- Driven pulley of an indexing table's first reduction: a T5 toothed belt, 25 mm wide, from a 25-tooth pulley at 1,680 rpm. This one should turn at about 583 rpm.
- Datum: shaft shoulder. Shaft 16.01 mm, 27 mm long, with a key 5 x 5 x 22 mm and a threaded end for a retaining disc 30 mm across.
- The belt runs from 1 to 26 mm; rims on the other pulley already guide it.
- Room: 70 mm radius round the shaft.
- Torque 10.5 N m, 23 N m when starting.
- The motor starts and brakes at every step, so turning mass counts.
- Dry, covered. 400 a year.

The speeds call for 72 teeth and so an outside diameter of 113.7 mm. As a solid steel disc, 27.5 mm wide, that would weigh about 2.2 kg, and the motor would have to speed it up and stop it at every step. Six holes of 30 mm on a 70 mm circle take out 0.9 kg. They leave spokes 5 mm thick at the narrowest, almost 5 mm under the grooves and a hub of 40 mm, wider than the retaining disc.

C45 keeps the small keyed bore sound: at 23 N m the key presses with 2.9 kN on 34 mm², about 85 N/mm². The bore is 16 mm, 0.01 mm tight on the shaft, so constant reversing can't work the key loose. The pulley is warmed to slide on.

It has no rims, as the belt is guided elsewhere, and so the hob can pass straight through. The width overhangs the shaft by 0.5 mm, which lets the disc clamp the pulley. It is turned, drilled, broached, hobbed and tumbled.

CAD program (CadQuery, mm):

```python
"""Large pulley. z runs along the shaft toward its threaded end; the shaft's shoulder lies at z = 240."""

import math
import cadquery as cq

BELT_PITCH = 5
LARGE_TEETH = 72
BELT_CORD = 0.425
GROOVE_W, GROOVE_DEPTH = 3.32, 1.95  # ISO 17396 T5, form N
GROOVE_HOB = 1.5
LARGE_GROOVES = (LARGE_TEETH, 20)
BREAK = 0.3
INPUT_KEY = (5, 5, 22)
KEYWAY = {5: (3, 2.3, 0.4), 6: (3.5, 2.8, 0.4), 8: (4, 3.3, 0.4)}
PULLEY_SEAT_D = 16
PULLEY_X = (240, 267.5)
SPOKES, SPOKE_HOLE_D, SPOKE_CIRCLE = 6, 30, 70  # holes lighten the large pulley
PULLEY_CHAMFER = 0.5


def polar(r, angle):
    return r * math.cos(math.radians(angle)), r * math.sin(math.radians(angle))


def keyway_reach(key, d):
    return d / 2 + KEYWAY[key[0]][1]


def keyway(key, d, start, end):
    """The room of a broached keyway on the +x side of a bore."""
    return cq.Workplane("XY", origin=(0, 0, start)).box(
        keyway_reach(key, d), key[0], end - start, centered=(False, True, False)
    )


def tooth_gaps(start, end, module, teeth, shift, angle, backlash):
    """The rooms that a hob cuts between involute teeth, one of which stands on +x."""
    pressure, pitch_r = math.radians(angle), module * teeth / 2
    base_r, root_r, outer_r = pitch_r * math.cos(pressure), pitch_r + module * (shift - 1.25), pitch_r + module * (shift + 1.1)
    thickness = module * (math.pi / 2 + 2 * shift * math.tan(pressure)) - backlash

    def half_gap(r):
        roll = math.acos(min(base_r / r, 1))
        return 180 / teeth - math.degrees(thickness / 2 / pitch_r + math.tan(pressure) - pressure - math.tan(roll) + roll)

    radii = [root_r + (outer_r - root_r) * (k / 5) ** 1.5 for k in range(6)]
    lower, upper = ([polar(r, side * half_gap(r)) for r in radii] for side in (-1, 1))
    gap = (
        cq.Workplane("XY", origin=(0, 0, start))
        .moveTo(*lower[0])
        .spline(lower[1:], includeCurrent=True)
        .threePointArc((outer_r, 0), upper[-1])
        .spline(upper[-2::-1], includeCurrent=True)
        .threePointArc((root_r, 0), lower[0])
        .close()
        .extrude(end - start)
        .val()
    )
    return cq.Workplane("XY").polarArray(0, 180 / teeth, 360, teeth).eachpoint(lambda loc: gap.moved(loc))


def pitch_radius(teeth):
    return teeth * BELT_PITCH / 2 / math.pi


def pulley_grooves(teeth, angle):
    """How a hob of the nearest module is set to cut T5 grooves: module, teeth, shift, its flank angle, and backlash."""
    rim, pressure, rolling_r = pitch_radius(teeth) - BELT_CORD, math.radians(angle), GROOVE_HOB * teeth / 2
    shift = 1.25 + (rim - GROOVE_DEPTH - rolling_r) / GROOVE_HOB
    roll = math.acos(rolling_r * math.cos(pressure) / rim)
    half_tooth = math.pi / teeth - GROOVE_W / 2 / rim + math.tan(roll) - roll - math.tan(pressure) + pressure
    return GROOVE_HOB, teeth, shift, angle, GROOVE_HOB * (math.pi / 2 + 2 * shift * math.tan(pressure)) - 2 * rolling_r * half_tooth


def pulley(grooves, key, bore):
    start, end = PULLEY_X
    return (
        cq.Workplane("XY", origin=(0, 0, start))
        .circle(pitch_radius(grooves[0]) - BELT_CORD)
        .circle(bore / 2)
        .extrude(end - start)
        .edges("%CIRCLE")
        .edges(cq.selectors.RadiusNthSelector(-1))
        .chamfer(BREAK)
        .edges("%CIRCLE")
        .edges(cq.selectors.RadiusNthSelector(0))
        .chamfer(PULLEY_CHAMFER)
        .cut(tooth_gaps(start, end, *pulley_grooves(*grooves)))
        .cut(keyway(key, bore, start, end))
    )


result = (
    pulley(LARGE_GROOVES, INPUT_KEY, PULLEY_SEAT_D)
    .faces(">Z")
    .workplane(origin=(0, 0, PULLEY_X[1]))
    .polarArray(SPOKE_CIRCLE / 2, 0, 360, SPOKES)
    .hole(SPOKE_HOLE_D)
)
```
